Please design the border of the large panels of a folding cat cage. Each cage has five: two stacked walls at the front, two at the rear, and a roof.

The base is 910 mm long and 548 mm deep between the centres of its edge wires. The roof spans the same rectangle. A wall tier may be 500 to 600 mm high.

Along both long edges a neighbour's edge wire runs parallel, 9 mm away. Sleeves 20 mm long join the two, at 209.5 and 436.7 mm either side of the middle. Their eyes have a 4.8 mm bore, and the border must turn in them, coated. Bars and rails will be fixed across the border on both faces.

The short edges are held to the cage's end panels: each one of a wall by two catches, 109 and 461 mm above the wall's lower edge, and each one of the roof by two hooks, 58.5 mm either side of its middle.

A cat pushing with 100 N in the middle of a panel loads each side of the border with about 25 N, taken at the middle between supports. Indoor use, wiped wet; 150,000 a year.

The roof's rectangle is fixed at 910 × 548 mm, and 548 mm also suits a wall tier. So I make all five borders alike, which needs one bending program.

The longest free length lies between the middle sleeves, 419 mm. There 25 N gives 25 × 419 / 4 = 2,620 N·mm, or 417 MPa in 4 mm wire. Hard-drawn mild steel with a yield of 550 MPa holds; 3.2 mm wire would reach 814 MPa. The 4 mm wire with 80 µm of powder coat measures 4.16 mm, so it still turns freely in a 4.8 mm eye.

The loop is bent in one plane, with an inside corner radius of 4 mm, and its two ends are butt-welded. Being flat, it lets bars cross on either face and be resistance-welded. Coating comes after that welding.

The part in FreeCAD (millimetres):

```python
"""Panel frame."""

import math

import FreeCAD as App
import Part
from FreeCAD import Vector

HEAVY = 4
TIGHT = 1.5  # centre-line radius of a corner, in wire diameters
WIDTH = 910
DEPTH = 548
TIER = DEPTH  # walls and roof share one frame

width = WIDTH
height = TIER
radius = TIGHT * HEAVY


def line(x1, y1, x2, y2):
    return Part.LineSegment(Vector(x1, y1, 0), Vector(x2, y2, 0)).toShape()


def corner(x, y, start):
    """Quarter bend about (x, y), counter-clockwise from the start angle."""
    points = [
        Vector(
            x + radius * math.cos(math.radians(start + turn)),
            y + radius * math.sin(math.radians(start + turn)),
            0,
        )
        for turn in (0, 45, 90)
    ]
    return Part.Arc(*points).toShape()


left = -width / 2 + radius
right = width / 2 - radius
top = height - radius

# Wire bent at the corners; the two ends of a closed one are butt-welded.
path = Part.Wire([
    line(left, 0, right, 0),
    corner(right, radius, -90),
    line(width / 2, radius, width / 2, top),
    corner(right, top, 0),
    line(right, height, left, height),
    corner(left, top, 90),
    line(-width / 2, top, -width / 2, radius),
    corner(left, radius, 180),
])

profile = Part.Wire(
    Part.Circle(Vector(left, 0, 0), Vector(1, 0, 0), HEAVY / 2).toShape()
)

result = path.makePipeShell([profile], True, False, 1)
Part.show(result)
```
